Our formed plastic covers are only 4 mm thick and may show no screws. Design one small block that gives them a thread on the inside; 24 go into each robot, so 7,200 a year.

Take the screw's axis at the supporting plate's top face as datum. An M5 screw comes up through the plate. The cover's inner wall stands 16 mm from that axis at the plate, and leans 3 degrees toward it going up. Walls are flat or hollow, down to 150 mm inside radius, and are ABS. In the lowest covers the wall starts to round over 10.3 mm above the plate.

One block may have to carry the heaviest cover alone, 30 N. Covers come off for service, so the thread is used repeatedly.

ABS bonds well to an ABS wall, so the block is a piece of bevelled ABS strip, sawn to 24 mm lengths. With 7,200 a year of one simple section, no mould is needed.

The section is 26 mm deep and 10 mm high, which stays just below the cover's inside round. One face leans 3 degrees to lie flat on the wall. It offers 24 x 10 = 240 mm² of glue; 30 N on that is 0.13 MPa of shear. The load also tips the block, at worst with the full 16 mm from wall to screw as its lever: 30 x 16 = 480 N mm on 24 x 10² / 6 = 400 mm³ pulls at the joint's edge with 1.2 MPa. A sound ABS bond takes several MPa. On the tightest hollow wall its two edges touch and the middle stands off by 0.5 mm, which the glue fills.

A thread cut in ABS would wear with each service. The hole takes a heat-set M5 brass insert, 8 mm long. It runs right through, so the screw's tip has room. It is 6.4 mm wide, as the usual M5 insert asks: a 6 mm hole would be 0.4 mm too tight, and the insert would start crooked and push molten ABS ahead of it. Where the insert's maker gives another size, that one goes.

The part in build123d (millimetres):

```python
"""Cover block. Bonded inside a cover with its leaning face, +x; the screw comes up the z axis into a brass insert."""

from math import radians, tan
from build123d import *

DRAFT = 3
BLOCK, BLOCK_SCREW, INSERT_D = (26, 24, 10), 16, 6.4  # bonded screw blocks, the screw's distance from the wall, and the hole for a heat-set M5 insert


def slope(degrees):
    return tan(radians(degrees))


def rounded(corners):
    """A face through corners (u, v) or (u, v, radius)."""
    face = Face(Wire.make_polygon([c[:2] for c in corners]))
    for u, v, *radius in corners:
        if radius and radius[0]:
            face = face.fillet_2d(radius[0], [face.vertices().sort_by_distance((u, v, 0))[0]])
    return face if face.normal_at().Z > 0 else -face


def discs(d, places=((0, 0),), plane=Plane.XY):
    """A sketch of circles, for holes and bosses."""
    with BuildSketch(plane) as sketch:
        with Locations(*places):
            Circle(d / 2)
    return sketch.sketch


CUT = Mode.SUBTRACT
BLOCK_SECTION = [(BLOCK_SCREW - BLOCK[0], 0), (BLOCK_SCREW, 0), (BLOCK_SCREW - BLOCK[2] * slope(DRAFT), BLOCK[2]), (BLOCK_SCREW - BLOCK[0], BLOCK[2])]

with BuildPart() as block:
    extrude(Plane.XZ * rounded(BLOCK_SECTION), BLOCK[1] / 2, both=True)
    extrude(discs(INSERT_D), BLOCK[2], mode=CUT)

result = block.part
```
